On a resonator guitar a small carrier stands on the cone's peak and holds the upright blade that the strings cross. Take heights from the cone's flat top ring, which spans radius 24 to 28.5; inside it is a dish 3 mm deep, 39.3 mm across its flat floor, with a 2.4 mm centre hole in 0.25 mm sheet. The blade is 3 mm thick and 64 mm long, its foot 3 mm up; it must lift out by hand yet not rattle. The strings push down with 87 N. Around the carrier is a fixed cover with a round opening of 62 mm, widened to 78 x 32 mm along the blade to clear its ends, about 3.7 to 4.7 mm up; the cone may be shifted 1.15 mm any way, and touching the cover would buzz. The carrier shows through the opening and should be dark and light in weight. We make 1,500 a year.

Wood is light, grips a blade well and is quick to rout, so this is a maple disc painted black, weighing about 15 g (21 cm³ at 0.7 g/cm³). It is routed spigot first, then turned over for the slot.

The disc is 58 mm across, enough to cover the cone's flat ring, and 7 mm high. A 39 mm spigot, 3 mm long, drops into the dish and centres it. The slot runs right across, 3.05 mm wide and 4 mm deep: 0.05 mm of play lets the blade lift out.

Below the slot 6 mm of wood remains at the centre. A 2.2 x 4.5 mm screw from under the cone, in a 1.6 mm pilot, therefore stops short of the blade. Glue does the rest.

Clearance to the cover is 31 - 29 = 2 mm when centred, but only 0.85 mm with the cone fully shifted. I accept that so the disc still covers the ring.

The model, in CadQuery:

```python
"""Biscuit."""

import cadquery as cq

DISH_DEPTH = 3
BISCUIT_D, BISCUIT_H, BISCUIT_SPIGOT, SADDLE_SLOT = 58, 7, 39, 4
SADDLE_T = 3
SADDLE_PLAY = 0.05
PILOT = {2.2: 1.6, 2.9: 2.1, 3: 2.1, 3.5: 2.5}  # for screws that cut their own thread

saddle_slot = (
    cq.Workplane("XY", origin=(0, 0, BISCUIT_H - SADDLE_SLOT))
    .box(BISCUIT_D + 2, SADDLE_T + SADDLE_PLAY, SADDLE_SLOT, centered=(True, True, False))
)

biscuit = (
    cq.Workplane("XY")
    .circle(BISCUIT_D / 2)
    .extrude(BISCUIT_H)
    .faces("<Z")
    .workplane()
    .circle(BISCUIT_SPIGOT / 2)
    .extrude(DISH_DEPTH)  # sits in the cone's dish
    .faces("<Z")
    .workplane()
    .hole(PILOT[2.2])
    .cut(saddle_slot)
)

result = biscuit
```
